The chamber's loose steel floor plate can pick up static charge, which disturbs weighing. This contact joins it to the earthed rear wall.

Measure from the M3 screw that clamps it, forward being toward the front of the balance. The wall's steel foot presses from above as far as 6 mm forward of the screw. The contact lies in a pocket of the plastic deck, 7.6 mm wide and 0.3 mm deep, which runs from 3.8 mm behind the screw. From 6 to 34 mm forward the pocket is 1 mm deep. The wall's foot must still sit flat on the deck.

The floor plate lies on the deck over the front part of the pocket. It weighs 1.8 N, is lifted out for each cleaning, and must not be raised or rocked by the contact. Water and 70% ethanol can seep in. Build quantity is 3,000 a year.

It has to touch every time the plate goes back, yet push far less than 1.8 N. A long thin leaf does that. I cut it from 0.3 mm stainless 304, the depth of the pocket, so the wall's foot clamps it flush with the deck. Stainless also stands the seeping liquid.

The leaf is 7 mm wide and 36.5 mm long, with a 3.4 mm hole for the screw. Its last 3 mm are bent up, so that the tip stands 0.5 mm above the deck until the plate presses it down. The deeper part of the pocket gives it room to bend.

From the clamped edge to the tip it is 27 mm free:
- force: 3 × 193,000 × 0.0158 × 0.5 / 27³ = 0.23 N, about an eighth of the plate's weight
- stress at the clamped edge: 0.23 × 27 / 0.105 = 60 MPa, well below yield, so the tip springs back after each cleaning

The part in CadQuery (millimetres):

```python
"""Earth spring. Drawn free: the floor plate presses its tip down level with the deck.

The clamping screw is at x = 0, y = 85; forward is -Y, and z = 0 is the floor of the pocket's shallow part.
"""

from math import atan2, cos, sin, tan
import cadquery as cq


def pair(x, *rest):
    return [(x, *rest), (-x, *rest)]


WALL_SCREWS = [*pair(60, 85), *pair(60, 104)]
CONTACT_W, CONTACT_T, CONTACT_TIP, CONTACT_RISE = 7, 0.3, 52, 0.5  # a leaf held by the first wall screw earths the floor plate

y = WALL_SCREWS[0][1]
end = y + CONTACT_W / 2
bend = CONTACT_TIP + 3
slope = atan2(CONTACT_RISE, 3)
miter = CONTACT_T / 2 * tan(slope / 2)
dy, dz = CONTACT_T / 2 * sin(slope), CONTACT_T / 2 * cos(slope)
tip_z = CONTACT_T / 2 + CONTACT_RISE

leaf = (
    cq.Workplane("YZ")
    .polyline([
        (end, 0),
        (bend - miter, 0),
        (CONTACT_TIP - dy, tip_z - dz),
        (CONTACT_TIP + dy, tip_z + dz),
        (bend + miter, CONTACT_T),
        (end, CONTACT_T),
    ])
    .close()
    .extrude(CONTACT_W / 2, both=True)
)

# Bend, 1.5 times the sheet thickness at the middle line
leaf = leaf.edges(cq.selectors.NearestToPointSelector((0, bend + miter, CONTACT_T))).fillet(CONTACT_T)
leaf = leaf.edges(cq.selectors.NearestToPointSelector((0, bend - miter, 0))).fillet(2 * CONTACT_T)

# Screw hole
leaf = leaf.cut(cq.Workplane("XY").center(0, y).circle(3.4 / 2).extrude(CONTACT_T))

result = leaf
```
